The lower rear shell of a delivery aircraft keeps rain and dirt off its latch and electronics, and guides a cargo box into place. Origin: the aircraft's centre, on the lower deck's underside; x forward, z up.

- M3 standoffs end at z = 0 at (92, ±51), (−92, ±51) and (−126, ±56).
- The upper shell's rim is at z = 39. A front shell begins at x = 104.
- Side arms (|x| < 22), lifting eyes and corner arms (|x| 40 to 106) leave sideways above z = 0. Leg brackets hang below it from |y| = 76.5, at |x| 13 to 22.
- Arm wires hang 15 mm down at (0, ±76) and (±70, ±76).
- The latch reaches z = −36. There, slots of 8 × 20 mm at x = ±66 open with 2 mm chamfers.
- The box lid lies at z = −44.7. Its lugs, 2 × 8 mm at the tip, may arrive 12 mm aside.
- Four 12 mm sponge pads, 6 mm thick, press on the lid at (±75, ±50).
- Two 6 mm drain spouts end at z = −36, at (−20, ±53).
- Two 3 mm wire loops need sockets at x = −146, y = ±41 and ±63.
- Sun, rain; 200 a year.

Only 8.7 mm lie between the latch and the box lid, so the shell must be thin and true there. I mould it in ASA, which stands sunlight, with 1.8 mm walls and 0.7° of draft. Thermoforming could make the bowl, but not its bosses, sockets and funnels.

The floor's outside is at z = −40. Round each lug slot a funnel goes on from the latch's chamfer at 45° and ends 1 mm above the lid. Together they add 9.4 mm to each side of the slot, so a lug tip 12 mm aside still enters. Left solid, the rim outside each funnel would be up to 3.8 mm thick, twice the wall, and would sink and pull the floor out of true. So a V-groove 2.2 mm wide and deep, and more at the corners, is cored into it from above, all round the funnel. That leaves a rim wall of 1.8 mm, and 2.6 mm where it meets the funnel.

Four short bosses carry the sponge pads at z = −39.7, which squeezes them by 1 mm. Blisters make room for the arm wires, and the sides are notched where arms and lifting eyes leave.

The six screws sit in deep wells and clamp 3 mm of plastic against the standoffs. Holes pass the spouts, and drafted sockets hold the wire loops.

Two 5 mm holes at (±30, 0) drain the floor. Without them, rain that blows in round the arms would stand 1.9 mm deep, over 20 ml, before it spilled through the funnels, only 0.3 mm under the latch. The grooves lie lower than the holes and keep 0.4 ml each, but that stays 2.2 mm under the latch.

The model, in build123d:

```python
"""Belly. x and y are the brief's, but z = 0 is the ground here: the lower deck's underside, the brief's z = 0, is at UNDER_Z = 277."""

import math
from bisect import bisect
from collections import namedtuple
from functools import cache
from itertools import accumulate, pairwise
from build123d import *

def pair(x, y):
    return [(x, y), (x, -y)]


def four(x, y, centre=0):
    return pair(centre + x, y) + pair(centre - x, y)


M3_CLEAR = 3.4
ARM_Z = 294
DECK_T = 2
DECK_GAP = 30
FLOOR_Z, ROOF_Z = ARM_Z - DECK_GAP / 2, ARM_Z + DECK_GAP / 2
UNDER_Z, TOP_Z = FLOOR_Z - DECK_T, ROOF_Z + DECK_T
RAIL_X = 48
NOSE_POSTS, FRONT_POSTS, REAR_POSTS, TAIL_POSTS = pair(158, 56), pair(92, 51), pair(-92, 51), pair(-126, 56)
POSTS, THROAT_POSTS = NOSE_POSTS + FRONT_POSTS + REAR_POSTS + TAIL_POSTS, pair(120, 56)
EYE_W = 15
PIVOT_X, PIVOT_Y, SPLAY = 70, 76, 30
LONG_REACH, SIDE_REACH = 400, 344
FRONT_FOLD = 35
REAR_FOLD = 55
Arm = namedtuple("Arm", "name x y heading reach upright spin fold blade")  # spin 1 is anticlockwise from above
ARMS = [Arm("front right", PIVOT_X, -PIVOT_Y, -SPLAY, LONG_REACH, False, 1, -FRONT_FOLD, 101),
        Arm("right", 0, -PIVOT_Y, -90, SIDE_REACH, False, -1, 0, 102),
        Arm("rear right", -PIVOT_X, -PIVOT_Y, SPLAY - 180, LONG_REACH, True, 1, REAR_FOLD, 100),
        Arm("rear left", -PIVOT_X, PIVOT_Y, 180 - SPLAY, LONG_REACH, True, -1, -REAR_FOLD, 72),
        Arm("left", 0, PIVOT_Y, 90, SIDE_REACH, False, 1, 0, 114),
        Arm("front left", PIVOT_X, PIVOT_Y, SPLAY, LONG_REACH, False, -1, FRONT_FOLD, 108)]
RIM_Z, WALL, SEAM, DRAFT, SKIN_SECTIONS = 316, 1.8, 0.3, 0.7, 36
TAPER = math.tan(math.radians(DRAFT))
BOSS_D = 10
BOSS_WELL = 6.8
BOSS_FLOOR = 3
HULL = ((-181, 62, 57, 4), (-140, 71, 69, 4), (-110, 76, 79, 4), (0, 76, 79, 4), (85, 76, 79, 4), (140, 76, 57, 4.5), (170, 71, 54, 4.5), (209, 66, 53, 4.5))
HULL_ENDS = ((22, 36, 8), (20, 20, 12))
NOSE_X = HULL[-1][0]
BLISTER_D, BLISTER_Z = 25, 256
BELLY_X = 104  # behind this seam the belly comes off alone, for the latch and the power board
SPOUT_D = 6
SPOUTS = pair(-20, 53)
FLOOR_DRAIN_D, FLOOR_DRAINS = 5, [(30, 0), (-30, 0)]  # where the floor is lowest
BRACKET_W = 44
BOX = (360, 264, 200)
BOX_Z = 35
BOX_T = 1.5
TAPE = (200, 20, 0.6)
LID_Z = BOX_Z + BOX[2] - BOX_T - 2 * TAPE[2]
SPAR_X = 75
STEADY_D = 12
STEADY_Z = LID_Z + 5
STEADIES = four(SPAR_X, 50)
GUIDE_WIRE = 3
GUIDE_Y = 52
GUIDE_W = 22
GUIDE_MOUTH = 250
TAIL_GUIDE = [(-146, 270), (-146, 244), (-174, 244), (-196, 214)]
PLATE_Z = 257
PLATE_T = 3
LUG_X = 66
GUIDE = (36, 40, 13)
GUIDE_SLOT = (8, 20)
GUIDE_LEAD = 2
FUNNEL_Z, FUNNEL_TOP = LID_Z + 1, PLATE_Z - PLATE_T - GUIDE[2] - 0.3  # with the pointed lugs it catches a box that comes 12 mm aside
FUNNEL_RIM = [side / 2 + GUIDE_LEAD + FUNNEL_TOP - FUNNEL_Z + 1 for side in GUIDE_SLOT]  # half its length and width
CUT = Mode.SUBTRACT


def rod(d, start, end, at=((0, 0),), axis="z", mode=Mode.ADD):
    """Cylinders along an axis from start to end; at holds their other two coordinates."""
    k = "xyz".index(axis)
    with Locations([(*p[:k], (start + end) / 2, *p[k:]) for p in at]):
        Cylinder(d / 2, abs(end - start), rotation=[(0, 90, 0), (90, 0, 0), (0, 0, 0)][k], mode=mode)


def bore(d, start, end, at=((0, 0),), axis="z"):
    rod(d, start, end, at, axis, CUT)


def boss(d, start, end, at, mode=Mode.ADD):
    """Drafted cylinders, of diameter d at their narrow start."""
    with Locations([(*p, (start + end) / 2) for p in at]):
        Cone(d / 2, d / 2 + abs(end - start) * TAPER, abs(end - start), rotation=(0 if end > start else 180, 0, 0), mode=mode)


def block(xs, ys, zs, r=0, mode=Mode.ADD, draft=0):
    """A block between limits, with upright corners of radius r; one number stands for plus and minus. Draft narrows it toward the second height."""
    xs, ys, zs = (v if isinstance(v, tuple) else (-v, v) for v in (xs, ys, zs))
    with BuildSketch(Plane((sum(xs) / 2, sum(ys) / 2, zs[0]), (1, 0, 0), (0, 0, zs[1] - zs[0]))) as plan:
        Rectangle(abs(xs[1] - xs[0]), abs(ys[1] - ys[0]))
        if r:
            fillet(plan.vertices(), r)
    extrude(plan.sketch, abs(zs[1] - zs[0]), taper=draft, mode=mode)


def skin_rows(rows, wall, ends):
    """The rows moved in by wall, with both ends rounded off, at even steps along the outline."""
    def slope(k, i):
        a, b = rows[max(k - 1, 0)], rows[min(k + 1, len(rows) - 1)]
        return math.hypot(1, (b[i] - a[i]) / (b[0] - a[0]))

    rows = [(x, half - wall * slope(k, 1), high - wall * slope(k, 2), n) for k, (x, half, high, n) in enumerate(rows)]
    for way, (depth, side, top) in zip((1, -1), ends):
        (x, half, high, n), *rest = rows[::way]
        turns = [math.radians(a) for a in range(15, 91, 15)]
        end = [(x + way * (wall + (depth - wall) * (math.cos(turns[0]) - math.cos(t))), half - (side - wall) * (1 - math.sin(t)),
                high - (top - wall) * (1 - math.sin(t)), n) for t in turns]
        rows = (end + rest)[::way]
    steps = [math.dist(a[:3], b[:3]) for a, b in pairwise(rows)]
    rates = [[(v - u) / h for u, v in zip(a, b)] for (a, b), h in zip(pairwise(rows), steps)]
    slopes = [rates[0], *([2 * p * q / (p + q) if p * q > 0 else 0 for p, q in zip(a, b)] for a, b in pairwise(rates)), rates[-1]]
    run = [0, *accumulate(steps)]
    for i in range(SKIN_SECTIONS):
        s = run[-1] * i / (SKIN_SECTIONS - 1)
        k = min(bisect(run, s), len(steps)) - 1
        t, h = (s - run[k]) / steps[k], steps[k]
        yield [(1 - t) ** 2 * ((1 + 2 * t) * a + t * h * p) + t * t * ((3 - 2 * t) * b + (t - 1) * h * q)
               for a, b, p, q in zip(rows[k], rows[k + 1], slopes[k], slopes[k + 1])]


def skin_section(x, half, high, n, base, lean):
    """Half a superellipse across X with drafted sides, standing on the height base (hanging from it if high is negative)."""
    turns = [k * math.pi / 400 for k in range(1, 400)]
    shares = [(math.copysign(abs(math.cos(t)) ** (2 / n), math.cos(t)), math.sin(t) ** (2 / n)) for t in turns]
    fine = [Vector(x + lean * abs(high) * v, (half - TAPER * abs(high) * v) * u, base + high * v) for u, v in shares]
    fine = [Vector(x, half, base), *fine, Vector(x, -half, base)]
    run = [0, *accumulate((b - a).length for a, b in pairwise(fine))]
    spots = [(bisect(run, s := run[-1] * k / 16) - 1, s) for k in range(1, 16)]
    points = [fine[0], *(fine[i] + (fine[i + 1] - fine[i]) * ((s - run[i]) / (run[i + 1] - run[i])) for i, s in spots), fine[-1]]
    tangents = [Vector(end * lean, -TAPER, math.copysign(1, high) * end) * (run[-1] / 16) for end in (1, -1)]
    return Wire([Edge.make_spline(points, tangents, parameters=list(range(17)), scale=False), Edge.make_line(fine[-1], fine[0])])


@cache
def skin(rows, ends, side, wall=0.0, base=RIM_Z):
    """A smooth body above (side 1) or below (-1) base; with wall, the room inside it, which is open at base."""
    past, tail, nose = 1 if wall else 0, rows[0][0], rows[-1][0]
    return Solid.make_loft([skin_section(x, half, side * (high + past), n, base - side * past, TAPER * (nose + tail - 2 * x) / (nose - tail))
                            for x, half, high, n in skin_rows(rows, wall, ends)])


HULL_SEATS = [(*p, UNDER_Z) for p in THROAT_POSTS + POSTS]
GUIDE_SOCKETS = [(TAIL_GUIDE[0][0], side * GUIDE_Y + y) for side in (1, -1) for y in (GUIDE_W / 2, -GUIDE_W / 2)]


def screw_bosses(seats, way):
    """Leaves a boss in the room from each seat to the skin; way is 1 if the skin lies above."""
    for x, y, z in seats:
        boss(BOSS_D, z, z + way * 60, [(x, y)], CUT)
        rod(M3_CLEAR, z, z + way * BOSS_FLOOR, [(x, y)])


def screw_wells(seats, way):
    for x, y, z in seats:
        boss(BOSS_WELL, z + way * BOSS_FLOOR, z + way * 60, [(x, y)], CUT)


def blisters(wall):
    """The arm wires come down in these."""
    r = BLISTER_D / 2 - wall
    for arm in ARMS:
        block((arm.x - r, arm.x + r), (arm.y / 2, arm.y + math.copysign(r, arm.y)), (UNDER_Z + 3, BLISTER_Z + wall), r - 0.5, draft=DRAFT)


@cache
def hull_outside():
    with BuildPart() as shell:
        add(skin(HULL, HULL_ENDS, -1))
        blisters(0)
        screw_wells(HULL_SEATS, -1)
    return shell.part


@cache
def hull_room():
    with BuildPart() as room:
        add(skin(HULL, HULL_ENDS, -1, WALL))
        blisters(WALL)
        for side in (1, -1):  # notches for the arms and the lifting eyes
            ys = (side * 64, side * 110)
            block(BRACKET_W / 2 + 4, ys, (RIM_Z + 1, UNDER_Z - 0.2), draft=DRAFT)
            for end in (1, -1):
                block((end * (PIVOT_X - 16.5), end * (PIVOT_X + 36.5)), ys, (RIM_Z + 1, UNDER_Z - 0.2), draft=DRAFT)
                block((end * (RAIL_X - EYE_W / 2 - 1), end * PIVOT_X), ys, (RIM_Z + 1, TOP_Z - 0.5), draft=DRAFT)
        screw_bosses(HULL_SEATS, -1)
        boss(GUIDE_WIRE + 3.5, TAIL_GUIDE[0][1], GUIDE_MOUTH - 10, GUIDE_SOCKETS, CUT)
    return room.part


def funnel(x, grow=0.0):
    """The lead-in under a bolt guide: it goes on from the guide's chamfer at 45 degrees."""
    wide = GUIDE_LEAD + grow
    with BuildPart() as cone:
        for z, out in ((FUNNEL_TOP, wide), (FUNNEL_Z, wide + FUNNEL_TOP - FUNNEL_Z)):
            with BuildSketch(Plane((x, 0, z))):
                RectangleRounded(GUIDE_SLOT[0] + 2 * out, GUIDE_SLOT[1] + 2 * out, 3 + wide)
        loft()
    return cone.part


def belly_room():
    with BuildPart() as room:
        add(hull_room())
        boss(STEADY_D + 1 - 2 * WALL, STEADY_Z + WALL, PLATE_Z, STEADIES)
        core_x, core_y = (half - WALL for half in FUNNEL_RIM)
        for x in (LUG_X, -LUG_X):  # with the funnel taken out again, this cores a V-groove into the rim
            block((x - core_x, x + core_x), core_y, (FUNNEL_TOP, FUNNEL_Z + 1), 6 - WALL, draft=DRAFT)
        add([funnel(x, 2.5) for x in (LUG_X, -LUG_X)], mode=CUT)
    return room.part


def belly_outside():
    rim_x, rim_y = FUNNEL_RIM
    with BuildPart() as shell:
        add(hull_outside())
        block((BELLY_X - SEAM, NOSE_X + 10), 100, (0, RIM_Z + 1), mode=CUT)
        boss(GUIDE_WIRE + 3.5, GUIDE_MOUTH, ARM_Z, GUIDE_SOCKETS)
        bore(GUIDE_WIRE + 0.2, GUIDE_MOUTH - 10, ARM_Z, GUIDE_SOCKETS)
        bore(SPOUT_D + 0.6, FUNNEL_Z, PLATE_Z, SPOUTS)
        bore(FLOOR_DRAIN_D, FUNNEL_Z, PLATE_Z, FLOOR_DRAINS)
        boss(STEADY_D + 1, STEADY_Z, PLATE_Z, STEADIES)
        for x in (LUG_X, -LUG_X):
            block((x - rim_x, x + rim_x), rim_y, (FUNNEL_TOP, FUNNEL_Z), 6, draft=DRAFT)
            add(funnel(x), mode=CUT)
    return shell.part


with BuildPart() as shell:
    add(belly_outside())
    add(belly_room(), mode=CUT)

result = shell.part
```
